Between the oil-filled housing and the water head of a plunger pump sits a part that guides three plungers and keeps the two liquids apart. y = 0 is the housing's rim, +y toward the head; x and z are from the shaft's axis.

- Plungers: 11.96 mm, at (8.4, ±14.5) and (−16.75, 0), each with up to 330 N of side push. The plunger's domed foot puts that push on its axis, between y = 3.2 and, at the end of the stroke, y = 7.6.
- Housing: 59 mm bore, 7.5 mm deep, with an O-ring under the rim face.
- Head: flat face at y = 13.
- Return springs: 20.8 mm outside, 16.8 mm inside, seated at y = 4. Their retainers rise to y = −9.7.
- Oil seals 12 × 18 × 4.5 mm. Support rings 22.9 mm across, sunk 1.5 mm below the head's face, each pushing toward the housing with up to 4.4 kN.
- Leakage between ring and oil seal must run outside.
- M6 screws pass at (18.5, ±31.7) and (−28, ±23.5).
- 100,000 a year.

One aluminium A380 die casting does the guiding, sealing and spacing; its plunger bores are machined from the head's side.

Each plunger runs in 14.2 mm of 12 mm bore. Most of that length is a nose that stands inside the spring and ends at y = −8, 1.7 mm clear of the highest retainer. The side push averages 330 / (12 × 14.2) = 1.94 MPa. It acts up to 8.5 mm from the middle of the bore, so at the bore's head end the pressure reaches 1.94 × (1 + 6 × 8.5 / 14.2) = 8.9 MPa. That is far below A380's yield of about 160 MPa, but the plunger slides under it, so wear sets the limit. Wear is still open: an endurance run at full pressure, with the bores measured before and after, must show that they last. The nose is at most 16.2 mm across, so the spring slips over it.

Toward the head, three towers of 13.3 mm radius hold stepped pockets: 23 mm for the ring and 18 mm for the oil seal. The step between them carries the ring's 4.4 kN at about 32 MPa. A 3 mm slot through each tower wall drains the gap under the ring. Webs 7 mm wide join the towers to the screw bosses.

A 58.9 mm spigot, 7 mm long, centres the part in the housing, and its flange closes the O-ring's seat.

The model, in FreeCAD:

```python
"""Guide body. Here the housing's rim is at y = 66, not at 0; x, z and the way of y are as in the brief."""

import FreeCAD as App
import Part
from FreeCAD import Vector
from math import acos, atan2, cos, degrees, dist, hypot, radians, sin, tan

DRAFT = 1.5
STOCK = 0.4  # for machining, on the faces toward housing and head and on the spigot's diameter
RIM_R = 35
HOUSING_Y = 66
SCREWS = [(x, side * z) for x, z in ((18.5, 31.7), (-28, 23.5)) for side in (1, -1)]
LUG_R, LUG_ROOTS = 6, [[(8, 29), (24.8, 14)], [(-19, 25), (-34.8, 0)]]
CUP_BORE = (59, 7.5)
PLUNGER_D = 12
PLUNGER_CIRCLE, PLUNGER_ANGLES = 33.5, (60, 180, 300)
PLUNGERS = [(PLUNGER_CIRCLE / 2 * cos(radians(a)), PLUNGER_CIRCLE / 2 * sin(radians(a))) for a in PLUNGER_ANGLES]
SPRING_SEAT_Y, GUIDE_NOSE_Y, GUIDE_NOSE_D, GUIDE_FLOOR_R, GUIDE_FLOOR_T, JOINT_Y = 70, 58, 16.2, 31.5, 4.5, 79
SPIGOT_D, SPIGOT_BORE, SPIGOT_L, TOWER_R, WEB_T = CUP_BORE[0] - 0.1, 55.2, 7, 13.3, 7
RING_D = 23
RING_SUNK = 1.5
OIL_SEAL_D = 18
DRAIN_W = 3
DRAIN_DEPTH = 3
DRAIN_ANGLES = (330, 200, 240)
GUIDE_BORE = [(RING_D, RING_SUNK), (OIL_SEAL_D, 6.8), (PLUNGER_D, JOINT_Y - GUIDE_NOSE_Y)]
SCREW_HOLE = 6.4


def turned(outline, x=0, z=0):
    """A body of revolution along y, from the diameters and heights of its outline."""
    (d1, y1), (d2, y2) = outline
    return Part.makeCone(d1 / 2, d2 / 2, y2 - y1, Vector(x, y1, z), Vector(0, 1, 0))


def bar(outline, length, x, z, angle):
    """A straight bar across the shaft, from the widths and heights of its outline."""
    (w1, y1), (w2, y2) = outline
    corners = [Vector(0, y1, -w1 / 2), Vector(0, y1, w1 / 2), Vector(0, y2, w2 / 2), Vector(0, y2, -w2 / 2)]
    solid = Part.Face(Part.makePolygon([*corners, corners[0]])).extrude(Vector(length, 0, 0))
    solid.rotate(Vector(0, 0, 0), Vector(0, 1, 0), -angle)
    solid.translate(Vector(x, 0, z))
    return solid


def ear(centre, radius, roots, y, inset):
    """A round end with two straight flanks, from the roots on its one and its other side."""
    feet, tips = [], []
    for (x, z), side in zip(roots, (1, -1)):
        angle = atan2(z - centre[1], x - centre[0]) + side * acos(radius / hypot(x - centre[0], z - centre[1]))
        outward = Vector(cos(angle), 0, sin(angle))
        feet.append(Vector(x, y, z) - outward * inset)
        tips.append(Vector(centre[0], y, centre[1]) + outward * (radius - inset))
    reach = 1 + (radius - inset) / hypot(*centre)
    outermost = Vector(centre[0] * reach, y, centre[1] * reach)
    flanks = Part.makePolygon([tips[1], feet[1], feet[0], tips[0]])
    return Part.Wire([*flanks.Edges, Part.Arc(tips[0], outermost, tips[1]).toShape()])


def rim():
    """The rim with the four lugs of the joint between housing and guide body."""
    bottom, top = HOUSING_Y - STOCK, SPRING_SEAT_Y
    inset = (top - bottom) * tan(radians(DRAFT))
    plate = turned([(2 * RIM_R, bottom), (2 * (RIM_R - inset), top)])
    for screw, roots in ((SCREWS[0], LUG_ROOTS[0][::-1]), (SCREWS[2], LUG_ROOTS[1])):
        lug = Part.makeLoft([ear(screw, LUG_R, roots, bottom, 0), ear(screw, LUG_R, roots, top, inset)], True, True)
        plate = plate.fuse(lug).removeSplitter()
        plate = plate.fuse(lug.mirror(Vector(0, 0, 0), Vector(0, 0, 1))).removeSplitter()
    return plate


def towers():
    """The towers and screw columns up to the joint between guide body and head."""
    bottom, top = SPRING_SEAT_Y, JOINT_Y + STOCK
    inset = (top - bottom) * tan(radians(DRAFT))
    parts = []
    for places, radius in ((PLUNGERS, TOWER_R), (SCREWS, LUG_R - 0.3)):
        for x, z in places:
            parts.append(turned([(2 * radius, bottom), (2 * (radius - inset), top)], x, z))
    # a web from each screw to the nearest plunger
    for screw in SCREWS:
        nearest = min(PLUNGERS, key=lambda place: dist(place, screw))
        angle = degrees(atan2(screw[1] - nearest[1], screw[0] - nearest[0]))
        parts.append(bar([(WEB_T, bottom), (WEB_T - 2 * inset, top)], dist(screw, nearest), *nearest, angle))
    return parts[0].multiFuse(parts[1:]).removeSplitter()


def guide_casting():
    floor = turned([(2 * GUIDE_FLOOR_R + 0.4, SPRING_SEAT_Y), (2 * GUIDE_FLOOR_R, SPRING_SEAT_Y + GUIDE_FLOOR_T)])
    floor = floor.makeFillet(1.5, [edge for edge in floor.Edges if edge.BoundBox.YMin > SPRING_SEAT_Y + 1])
    casting = (
        rim()
        .fuse(floor)
        .fuse(turned([(SPIGOT_D + STOCK, HOUSING_Y - SPIGOT_L), (SPIGOT_D + 1.5 * STOCK, HOUSING_Y)]))
        .cut(turned([(SPIGOT_BORE + 0.6, HOUSING_Y - SPIGOT_L), (SPIGOT_BORE, SPRING_SEAT_Y)]))
        .fuse(towers())
    )
    for x, z in PLUNGERS:
        casting = casting.fuse(turned([(GUIDE_NOSE_D - 0.6, GUIDE_NOSE_Y), (GUIDE_NOSE_D, SPRING_SEAT_Y + 1)], x, z))
    # drains between support ring and oil seal
    top = JOINT_Y + STOCK
    drain = [(DRAIN_W - 2 * DRAIN_DEPTH * tan(radians(3)), top - DRAIN_DEPTH), (DRAIN_W, top)]
    for (x, z), angle in zip(PLUNGERS, DRAIN_ANGLES):
        casting = casting.cut(bar(drain, TOWER_R + 1, x, z, angle))
    return casting


def bore(d, depth, x, z):
    """A cylinder from the joint with the head toward the housing."""
    return Part.makeCylinder(d / 2, depth, Vector(x, JOINT_Y, z), Vector(0, -1, 0))


guide = guide_casting()
guide = guide.cut(Part.makeBox(3 * RIM_R, 1, 3 * RIM_R, Vector(-1.5 * RIM_R, JOINT_Y, -1.5 * RIM_R)))
spigot_end = Vector(0, HOUSING_Y - SPIGOT_L, 0)
around_spigot = Part.makeCylinder(1.5 * RIM_R, SPIGOT_L, spigot_end, Vector(0, 1, 0))
guide = guide.cut(around_spigot.cut(Part.makeCylinder(SPIGOT_D / 2, SPIGOT_L, spigot_end, Vector(0, 1, 0))))
for d, depth in GUIDE_BORE:
    for x, z in PLUNGERS:
        guide = guide.cut(bore(d, depth, x, z))
for x, z in SCREWS:
    guide = guide.cut(bore(SCREW_HOLE, JOINT_Y - HOUSING_Y, x, z))

result = guide.removeSplitter()
Part.show(result)
```
